Behind each sliding bearing block of a hydraulic pump, outlet oil at 175 bar must be kept apart from suction oil. The seal for this lies in a groove 2 mm deep in the block's back, running like a 3 between 11.2 and 15 mm from two journal axes 31.4 mm apart, with both ends open at the block's edge, 0.025 mm from the bore wall. The bore is 36.5 mm across round each axis. Midway between the journals the groove bends back about a point 3 mm to the suction side of the line through the axes. At each end it turns outward about a point 18.5 mm from the journal axis, 146° from the outlet direction, measured round the side away from the other journal. A fixed wall stands 0.05 to 0.12 mm behind the block, and a nylon strip 1.3 mm wide and 1.1 mm high must be held against that wall on the suction side. It also has to press the block lightly on the gears at rest, in mineral oil from -20 to 80 °C. The need is 12,000 a year.

The seal has two jobs in one groove, sealing and carrying the strip, so its section is an L. It is nitrile, for mineral oil, compression moulded; the L has no undercut.

The upright is 1.2 mm wide and 2.4 mm high. Groove floor to wall is 2.05 to 2.12 mm, so it is squeezed by about 0.3 mm, or 12 to 15%. That seals at rest and gives the light push on the block. The ledge, 1.3 mm wide and 1.1 mm high, lifts the nylon strip across the gap.

Rubber and strip take up 2.5 mm of the 3.8 mm groove, so the squeezed rubber has room to spread on the pressure side. The tails run 0.3 mm past the block's edge and press on the bore wall, which closes the way round the ends.

The model, in CadQuery:

```python
"""Balance seal. An L in section: its ledge lifts the backup strip across the gap behind the block, and its tails press on the bore."""

from math import cos, radians, sin, sqrt
import cadquery as cq

MODULE = 2.5
TEETH = 12
SHIFT = 0.3
CENTRES = 31.4
BORE = MODULE * (TEETH + 2 + 2 * SHIFT)
MID = CENTRES / 2
BLOCK_D = BORE - 0.05
BLOCK_WAIST_R = 6
TRACK_IN = 11.2
TRACK_WAIST, TRACK_BEND, TRACK_WRAP = -3, 18.5, 146  # centres of its reverse bends: x at the waist, radius and angle at the tails
BACKUP_R = TRACK_IN + 0.1
BACKUP_W = 1.3
BALANCE_W, BALANCE_H, LEDGE_H, TAIL_TIGHT = 1.2, 2.4, 1.1, 0.3  # the rubber, unsqueezed


def polar(r, angle):
    return cq.Vector(r * cos(radians(angle)), r * sin(radians(angle)))


def block_outline(grow=0):
    reach = BLOCK_D / 2 + BLOCK_WAIST_R
    waist, r = sqrt(reach**2 - MID**2), BLOCK_D / 2 + grow
    x, y = waist * r / reach, MID * (1 - r / reach)
    neck = waist - (reach - r)
    return (
        cq.Workplane("XY")
        .moveTo(x, y)
        .threePointArc((0, MID + r), (-x, y))
        .threePointArc((-neck, 0), (-x, -y))
        .threePointArc((0, -MID - r), (x, -y))
        .threePointArc((neck, 0), (x, y))
        .close()
    )


def track_line(r):
    """A 3 at radius r round both journals, open to the inlet; its tails turn outward where the teeth seal.

    Outlet oil presses on the 965 mm2 outside it, against 835 to 905 mm2 on the gear side.
    The surplus lies in the deep waist, so that it presses the block on near its middle.
    """
    axis, waist = cq.Vector(0, MID), cq.Vector(TRACK_WAIST, 0)
    tail, bend = axis + polar(TRACK_BEND, TRACK_WRAP), TRACK_BEND - r
    upper = [tail + polar(bend, TRACK_WRAP + 90), tail + polar(bend, TRACK_WRAP + 135), axis + polar(r, TRACK_WRAP),
             axis + polar(r, 0), axis + (waist - axis).normalized() * r]
    points = [*upper, waist - cq.Vector((waist - axis).Length - r, 0), *[cq.Vector(p.x, -p.y) for p in reversed(upper)]]
    return [(p.x, p.y) for p in points]


def track_band(inner, outer):
    a, b = track_line(inner), track_line(outer)[::-1]
    band = cq.Workplane("XY").moveTo(*a[0])
    for k in range(1, 10, 2):
        band = band.threePointArc(a[k], a[k + 1])
    band = band.lineTo(*b[0])
    for k in range(1, 10, 2):
        band = band.threePointArc(b[k], b[k + 1])
    return band.close()


def track_strip(inner, width, height, past=0):
    block = block_outline(past).extrude(height)
    return track_band(inner, inner + width).extrude(height).intersect(block)


result = track_strip(BACKUP_R, BACKUP_W + BALANCE_W, LEDGE_H, TAIL_TIGHT).union(
    track_strip(BACKUP_R + BACKUP_W, BALANCE_W, BALANCE_H, TAIL_TIGHT)
)
```
